Two ASA half shells, front and rear, meet at a 1 mm gap down the robot's left side. Something behind that gap must join them, keep rain out and let the rear shell come off for service.

Heights are from the ground. The outer skin stands 413 from the robot's axis at 141 and leans in on a 6,600 radius to 352 at 1,038. It then rolls in to a neck of radius 337 that ends at 1,078. In plan, the side's radius falls from 630 at the bottom to 352 at the shoulder. Walls are 3 thick nominally, but only their inner faces are accurate.

The rear shell has six 6.5 holes for M5 screws, 12 behind the gap, at heights 215 to 1,015 in steps of 160. A shove can pull 150 N on one of them. Temperatures run from -10 to 50 °C. 150 a year.

The joint is a lap. One long strip is taped inside the front shell, and the rear shell is screwed down on it over a foam seal.

It is ASA like the shells, so it grows with them. An aluminium strip 913 long would lag by about 913 x 72e-6 x 30 = 2 mm at 50 °C and strain the tape. Vacuum forming gives it the curve of flank, shoulder and neck on one small tool.

The strip is 3 thick and lies 2 inside the walls' accurate inner faces, which leaves room for tape and squeezed foam. Its 64 width gives 32 to each side of the gap: 28 of tape in front; screws, then 12 of foam behind. Over one screw's pitch the tape sees 150 / (28 x 160) = 0.03 MPa on average, as pressure, because the screw pulls the strip outward against the front shell. But the screw acts 12 + 16 = 28 from the tape's middle, which adds 150 x 28 / (160 x 28² / 6) = 0.20 MPa at the tape's edges: pressure by the gap, pull at the front edge. That leaves up to 0.20 - 0.03 = 0.17 MPa of pull, and such tape is worked at no more than about 0.08 under short loads. So the tape can peel. Before the joint is made, elastic polyurethane adhesive, which bears several MPa, must take the tape's place: the same 28 wide and 2 thick, set by 2 mm spacers, on primed ASA.

The six screws lie on the wet side of the foam. Their 7 mm holes therefore take closed rivet nuts, which don't leak. The ends, at 164 and 1,077, are trimmed square.

The part in CadQuery (millimetres):

```python
"""Left seam strip."""

import math
import cadquery as cq

SIDES = (1, -1)  # +x, -x; the front is -y, and bearings run from the front toward +x
WALL = 3
BODY_HALF = 413  # as deep as wide
HEM_Z = 132
PLUMB_Z = 141  # the flank stands plumb here
FLANK_R = 6600
CORNER = 124  # the corner arcs' centres at the hem
SPLIT = 20  # bearing at which a side arc runs into a corner arc
SHOULDER_Z = 1038
SHOULDER_R, SHOULDER_LEAN, THROAT_R = 12, 60, 6
NECK_R, NECK_TOP = 337, 1078
STRIP_W = 64
STRIP_Z = (164, NECK_TOP - 1)
SEAM_SCREW_Y, SEAM_SCREW_Z = 12, range(215, 1016, 160)  # on the wet side of the seal
HATCH_SEAL = 2
RIVET_NUT_D = 7


def sin(angle):
    return math.sin(math.radians(angle))


def cos(angle):
    return math.cos(math.radians(angle))


def toward(bearing):
    return cq.Vector(sin(bearing), -cos(bearing), 0)


def facing(origin, normal):
    """A place with its z along the normal, and its x level."""
    return cq.Plane(origin, cq.Vector(0, 0, 1).cross(normal), normal)


def half_width(z):
    return BODY_HALF - FLANK_R + math.sqrt(FLANK_R**2 - (z - PLUMB_Z) ** 2)


def plan_arcs(z):
    """The body's outline at z: centre, radius, first and last bearing of its eight arcs."""
    corner = CORNER * (1 - ((z - PLUMB_Z) / (SHOULDER_Z - PLUMB_Z)) ** 2)
    behind = corner * (cos(SPLIT) / sin(SPLIT) - 1)
    side = half_width(z) + behind
    return [arc for q in range(0, 360, 90)
            for arc in ((toward(q) * -behind, side, q - SPLIT, q + SPLIT),
                        (toward(q + 45) * (corner * math.sqrt(2)), side - corner / sin(SPLIT), q + SPLIT, q + 90 - SPLIT))]


def arc_at(z, bearing):
    return next(arc for arc in plan_arcs(z) if (bearing - arc[2]) % 360 <= arc[3] - arc[2])


def skin_point(z, bearing):
    centre, radius, _, _ = arc_at(z, bearing)
    return centre + toward(bearing) * radius + cq.Vector(0, 0, z)


def skin_slope(z, bearing):
    return (skin_point(z - 0.5, bearing) - skin_point(z + 0.5, bearing)).dot(toward(bearing))


def on_body(z, bearing):
    return facing(skin_point(z, bearing), toward(bearing) + cq.Vector(0, 0, skin_slope(z, bearing)))


def bearing_of(x, z):
    centre, radius, _, _ = next(arc for arc in plan_arcs(z) if abs(x) <= arc[0].x + arc[1] * sin(min(arc[3], 90)))
    return math.copysign(math.degrees(math.asin((abs(x) - centre.x) / radius)), x)


def on_front(x, z):
    return on_body(z, bearing_of(x, z))


def plan(z, inset):
    point = lambda bearing: skin_point(z, bearing) - toward(bearing) * (inset * math.hypot(1, skin_slope(z, 0)))
    return cq.Wire.assembleEdges(
        [cq.Edge.makeThreePointArc(point(a), point((a + b) / 2), point(b)) for _, _, a, b in plan_arcs(z)]
    )


def trunk(inset):
    """The body below the shoulder as one solid, so far inside the skin."""
    bottom = HEM_Z - 12
    sections = [plan(bottom + k * (SHOULDER_Z - bottom) / 4, inset) for k in range(5)]
    return cq.Workplane(obj=cq.Solid.makeLoft(sections))


def shoulder(inset, top=NECK_TOP):
    """The round top of the body: it rolls in to the neck, which rises inside the head."""
    lean = math.degrees(math.atan(skin_slope(SHOULDER_Z, 0)))
    start = cq.Vector(half_width(SHOULDER_Z) - inset / cos(lean), SHOULDER_Z)
    roll = cq.Vector(half_width(SHOULDER_Z) - SHOULDER_R * cos(lean), SHOULDER_Z - SHOULDER_R * sin(lean))
    out = cq.Vector(cos(SHOULDER_LEAN), sin(SHOULDER_LEAN))
    run = (roll.x + (SHOULDER_R + THROAT_R) * out.x - NECK_R - THROAT_R) / out.y
    throat = roll + out * (SHOULDER_R + THROAT_R) + cq.Vector(-out.y, out.x) * run
    rolled = roll + out * (SHOULDER_R - inset)
    rising = throat - out * (THROAT_R + inset)
    return (
        cq.Workplane("YZ")
        .moveTo(start.x, start.y)
        .radiusArc((rolled.x, rolled.y), inset - SHOULDER_R)
        .lineTo(rising.x, rising.y)
        .radiusArc((NECK_R - inset, throat.y), THROAT_R + inset)
        .lineTo(NECK_R - inset, top)
        .lineTo(0, top)
        .lineTo(0, SHOULDER_Z)
        .close()
        .revolve(360, (0, 0), (0, 1))
    )


STRIP_INSET = WALL + HATCH_SEAL
STRIP_HOLES = {side: [(on_front(side * SEAM_SCREW_Y, z), RIVET_NUT_D) for z in SEAM_SCREW_Z] for side in SIDES}


def drills(holes):
    return [
        cq.Workplane(place).workplane(offset=-STRIP_INSET - 2.5 * WALL).circle(d / 2).extrude(4 * WALL)
        for place, d in holes
    ]


def seam_band(across, outer, inner):
    """A band inside the skin from the skirt to the neck, between two insets. It lies at the front, and is turned to a seam."""
    (x0, x1), (low, high) = sorted(across), STRIP_Z
    bounds = cq.Workplane().box(x1 - x0, 500, high - low, centered=False).translate((x0, -500, low))
    return (
        trunk(outer)
        .cut(trunk(inner))
        .union(shoulder(outer).cut(shoulder(inner, NECK_TOP + 1)))
        .intersect(bounds)
    )


side = 1

strip = seam_band((-STRIP_W / 2, STRIP_W / 2), STRIP_INSET, STRIP_INSET + WALL)
for drill in drills(STRIP_HOLES[side]):
    strip = strip.cut(drill)

result = strip
```
